Lower half of a cable plug's housing. Datum: cage stop x = 0, nose at +47.5; underside z = 0; centre plane y = 0. Millimetres.

- Section in cage 13.55 x 8.55; last 10.4 open underneath, 11.9 wide inside.
- Upper half meets it at z 4.1; rivet holes 1.9 at (5.8, ±4.3), z 6.6 to 8.25, the last 0.6 countersunk to 2.5; tongue 9 wide, top z 7.5, reaches under the hood to x 38.05.
- Card: 11 x 1, underside z 2.25, x 20 to 44.3, 9.2 wide from x 35.5; edge notches R0.8 at (31, 5.5), (28, -5.5). Push 30 N.
- Latch: 11.2 wide, x -2.7 to 0.3, top z 5.6, rises 1.2; channel 4.7 wide for the core, open above, down to z 2.1; base 4 wide, z 1 to 2.1, runs on to x 5.65; tooth 2.65 x 2.6 through the floor from x 2.5, load 90 N forward.
- Lever pivots: 1.4 diameter, x -5.9, z 4.1, span 13.6.
- Wrapped core: 3.3 x 3.0, centre z 5.0.
- Shielding band: inside 12.95 x 7.95, x 3.3 to 8.3, end hooks at (5.4, ±2.45).
- Cable braid 0.15 thick, clamped to 6.3 bore round z 4.1, x -16.3 to -11.9; pull 90 N.
- Conductive; 400,000 yearly.

So many seats in walls of about 1 mm, 400,000 times a year, call for hot-chamber zinc die casting, plated with nickel over copper. It parts at z = 4.1 with 1° of draft. The nose hood is cast in one with the floor, and the floor stops where the hood starts, so the hood needs no slide.

Two keys at different x fit the card's notches and allow one position only. The front guides rise to z = 6.8, as high as the lifted latch, so it cannot cock. The tooth's opening leaves 0.1 mm in front against 0.15 at the guides, so the floor takes the 90 N first.

Behind the rear block, half a tube of 6 mm outside and 4.2 mm bore backs the clamped braid; a 6.4 mm barb stops it slipping off. Two 1.8 mm posts pass through the upper half and are flared to 2.5 mm, which saves screws.

The model, in CadQuery:

```python
"""Bottom shell."""

from math import radians, tan
import cadquery as cq

WIDTH, HEIGHT, LENGTH = 13.55, 8.55, 47.5
HOOD_X, HOOD_INSIDE = LENGTH - 10.4, 12.05  # open underneath; 11.9 wide at half height
LIP_T, LIP_Z = 0.9, 5.7
SEAM, DRAFT, EDGE_R = 4.1, 1, 0.3
BLOCK_X = -10
BLOCK_W = 13.95
BLOCK_BOTTOM = -1.4
WAIST_L, WAIST_STEP = 8.4, 0.3  # seat of the EMI spring
WAIST_W, WAIST_BOTTOM, WAIST_TOP = WIDTH - 2 * WAIST_STEP, WAIST_STEP, HEIGHT - WAIST_STEP
WINDOW_X = -3.3
WALL, ROOM_X, ROOM_W, ROOM_R = 1, -7.95, 11.5, 0.3
ROOF = HEIGHT - WALL
SUMP_Z = -0.4
BULKHEAD_X0, BULKHEAD_X1 = 7.5, 8.7  # shuts the card's room off from latch and lever
RAMP_L = 0.8
RAMP_H = 0.4
RIVET_X, RIVET_Y, RIVET_D, BOSS_D, BOSS_Z = 5.8, 4.3, 1.8, 2.6, 6.5
PILLAR_X = 4.3
LANE_W = 5.8
FLARE_D = 2.5
FLARE_H = 0.6
TAIL_X, TAIL_D, TAIL_BORE, TAIL_BARB = -18, 6, 4.2, 6.4  # the tube under the braid, half on each shell
TAIL = ((BLOCK_X - 0.5, TAIL_D), (TAIL_X + 1.2, TAIL_D), (TAIL_X + 1, TAIL_BARB), (TAIL_X + 0.6, TAIL_BARB), (TAIL_X, TAIL_D - 0.4))
PLAY = 0.1  # clearance a side
TOOTH_X = 2.5
TOOTH_L = 2.65
TOOTH_W = 2.6
LATCH_X0 = -2.7
LATCH_X1 = 0.3
LATCH_TOP = 5.6
BASE_T = 1.1
LIFT = 1.2
GUIDE_T, GUIDE_TOP, SADDLE_W, SADDLE_TOP, LAND_W = 1.4, LATCH_TOP + LIFT, 6.4, 4.8, 4.3
PIVOT_X = -5.9
PIVOT_D = 1.4
HOOK_X = 5.4
HOOK_L = 2.4
HOOK_Y = 2.45
HOOK_SLOT = 0.6
CARD_X0 = 20
CARD_Z = 2.25
CARD_W = 11
EDGE_W = 9.2
SHOULDER_X = 35.5
KEYS, KEY_D = ((31, 5.5), (28, -5.5)), 1.6  # offset, so that the card fits one way only
LEDGE_W, SILL_Z, LUG_X, CARD_PLAY = 0.8, CARD_Z - 0.2, 23, 0.05
RIB_L = 1.6
RIB_W = 0.8
PAIR_W = 2.8
PAIR_H = 1.5
FOIL_T = 0.1
CORE_W, CORE_H = 2 * PAIR_H + 3 * FOIL_T, PAIR_W + 2 * FOIL_T  # both pairs on edge, in the overall foil
CORE_Z = WALL + BASE_T + LIFT + 2 * PLAY + CORE_H / 2  # over the lifted latch
SIDES = (1, -1)
SLOPE = tan(radians(DRAFT))
RIVETS = [(RIVET_X, side * RIVET_Y) for side in SIDES]


def pad(x0, x1, width, z0, z1, r=0, y=0):
    """A drafted block that narrows from z0 toward z1, where its edges are rounded by r."""
    block = (
        cq.Workplane("XY", origin=((x0 + x1) / 2, y, z0))
        .rect(x1 - x0, width)
        .extrude(z1 - z0, taper=DRAFT)
    )
    return block.faces(">Z" if z1 > z0 else "<Z").edges().fillet(r) if r else block


def peg(x, y, d, z0, z1):
    """A drafted pin that narrows from z0 toward z1."""
    height = abs(z1 - z0)
    return cq.Workplane(obj=cq.Solid.makeCone(
        d / 2, d / 2 - SLOPE * height, height, cq.Vector(x, y, z0), cq.Vector(0, 0, z1 - z0)))


def tail():
    """One shell's half of the tube that the braid is crimped on."""
    stations = [(BLOCK_X + 1, TAIL_D + 1), (BLOCK_X, TAIL_D + 1), *TAIL]
    points = [(stations[0][0], 0), *[(x, d / 2) for x, d in stations], (stations[-1][0], 0)]
    return (
        cq.Workplane("XY", origin=(0, 0, SEAM))
        .polyline(points)
        .close()
        .revolve(180, (0, 0, 0), (-1, 0, 0))
    )


def flare(x, y):
    """A rivet post's head, which fills a countersink in the upper half."""
    return cq.Workplane(obj=cq.Solid.makeCone(
        RIVET_D / 2, FLARE_D / 2, FLARE_H, cq.Vector(x, y, WAIST_TOP - FLARE_H), cq.Vector(0, 0, 1)))


shell = (
    pad(BLOCK_X, 0, BLOCK_W, SEAM, BLOCK_BOTTOM, EDGE_R)
    .union(pad(-1, WAIST_L + 1, WAIST_W, SEAM, WAIST_BOTTOM, EDGE_R))
    .union(pad(WAIST_L, LENGTH, WIDTH, SEAM, 0, EDGE_R))
    .union(pad(-1, WAIST_L + 1, LAND_W, WALL, 0))  # land for the cage's tongue
    .union(pad(HOOD_X + SLOPE * SEAM, LENGTH, WIDTH, SEAM, HEIGHT, EDGE_R))
    .union(tail())
)

# The room for the host's connector, with the mouth under the nose's lip
shell = shell.cut(pad(HOOD_X, LENGTH - LIP_T, HOOD_INSIDE, 0, ROOF))
shell = shell.cut(pad(HOOD_X, LENGTH + 1, HOOD_INSIDE, 0, LIP_Z))

# lead-in of the floor
ramp = (
    cq.Workplane("XZ", origin=(HOOD_X, 0, 0))
    .polyline([(-RAMP_L, 0), (PLAY, 0), (PLAY, RAMP_H)])
    .close()
    .extrude(HOOD_INSIDE / 2 - PLAY, both=True)
)
shell = shell.cut(ramp)

# Troughs either side of the bulkhead; they leave the latch's front guides, the rivet pillars and the card's ledges
front = LATCH_X1 - SLOPE * (LATCH_TOP - SEAM) + 1.5 * PLAY  # a pull bears on the tooth's opening first
for x0, x1, width in ((WINDOW_X - 1, front, ROOM_W), (LATCH_X0, BULKHEAD_X0, LANE_W), (front + GUIDE_T, PILLAR_X, ROOM_W),
                      (BULKHEAD_X1, CARD_X0, ROOM_W), (CARD_X0 - 1, HOOD_X - WALL, CARD_W - 2 * LEDGE_W)):
    shell = shell.cut(pad(x0, x1, width, SEAM, WALL, ROOM_R))
shell = shell.cut(pad(CARD_X0 - 1, HOOD_X - WALL, ROOM_W, SEAM, CARD_Z))

# The guides rise as high as the latch, so that it cannot cock; lugs and keys locate the card
for side in SIDES:
    shell = shell.union(pad(front, front + GUIDE_T, BOSS_D, SEAM, GUIDE_TOP, y=side * RIVET_Y))
    shell = shell.union(pad(LUG_X - RIB_L / 2, LUG_X + RIB_L / 2, RIB_W, CARD_Z, SEAM,
                            y=side * ((CARD_W + RIB_W) / 2 + CARD_PLAY)))
for x, y in KEYS:
    shell = shell.union(peg(x, y, KEY_D - 2 * CARD_PLAY, CARD_Z, SEAM))

# Sump under the lever, and the saddle that carries the core and guides the latch from behind
rear = LATCH_X0 + SLOPE * (LATCH_TOP - SUMP_Z) - PLAY
shell = shell.cut(pad(ROOM_X, rear - GUIDE_T / 2, ROOM_W, SEAM, SUMP_Z, ROOM_R))
shell = shell.union(pad(rear - GUIDE_T, rear, SADDLE_W, SUMP_Z, SADDLE_TOP))

# Gate that guides the card's edge, seats in the seam, and openings for the EMI spring's hooks and the tooth
shell = shell.cut(pad(SHOULDER_X, HOOD_X + 1, EDGE_W + 3 * CARD_PLAY, SEAM, SILL_Z))
cable_bore = (
    cq.Workplane("YZ", origin=(TAIL_X - 1, 0, SEAM))
    .circle(TAIL_BORE / 2)
    .extrude(ROOM_X + 0.5 - (TAIL_X - 1))
)
pivots = (
    cq.Workplane("XZ", origin=(PIVOT_X, 0, SEAM))
    .circle(PIVOT_D / 2 + PLAY)
    .extrude(BLOCK_W / 2 + 1, both=True)
)
core_channel = pad(PIVOT_X, BULKHEAD_X1 + 1, CORE_W + PLAY / 2, SEAM + 1, CORE_Z - CORE_H / 2, ROOM_R)
shell = shell.cut(cable_bore).cut(pivots).cut(core_channel)

hooks = (
    cq.Workplane("XY", origin=(0, 0, WALL / 2))
    .pushPoints([(HOOK_X, side * HOOK_Y) for side in SIDES])
    .box(HOOK_L + 2 * PLAY, HOOK_SLOT, 2 * WALL)
)
shell = shell.cut(hooks)

tooth_x = TOOTH_X + (TOOTH_L - PLAY) / 2
opening_l, opening_w = TOOTH_L + 3 * PLAY, TOOTH_W + 2 * PLAY
shell = shell.cut(cq.Workplane("XY", origin=(tooth_x, 0, WALL / 2)).box(opening_l, opening_w, WALL))
shell = shell.edges(cq.selectors.BoxSelector(
    (tooth_x - opening_l / 2 - 0.1, -opening_w / 2 - 0.1, WALL - 0.05),
    (tooth_x + opening_l / 2 + 0.1, opening_w / 2 + 0.1, WALL + 0.05),
)).chamfer(0.2)

# Rivet posts, drawn as flared once the top shell is on; they are cast straight, up to z = 8.51
for x, y in RIVETS:
    post = (
        cq.Workplane("XY", origin=(x, y, BOSS_Z))
        .circle(RIVET_D / 2)
        .extrude(WAIST_TOP - FLARE_H - BOSS_Z)
    )
    shell = shell.union(peg(x, y, BOSS_D, SEAM, BOSS_Z)).union(post).union(flare(x, y))

result = shell
```
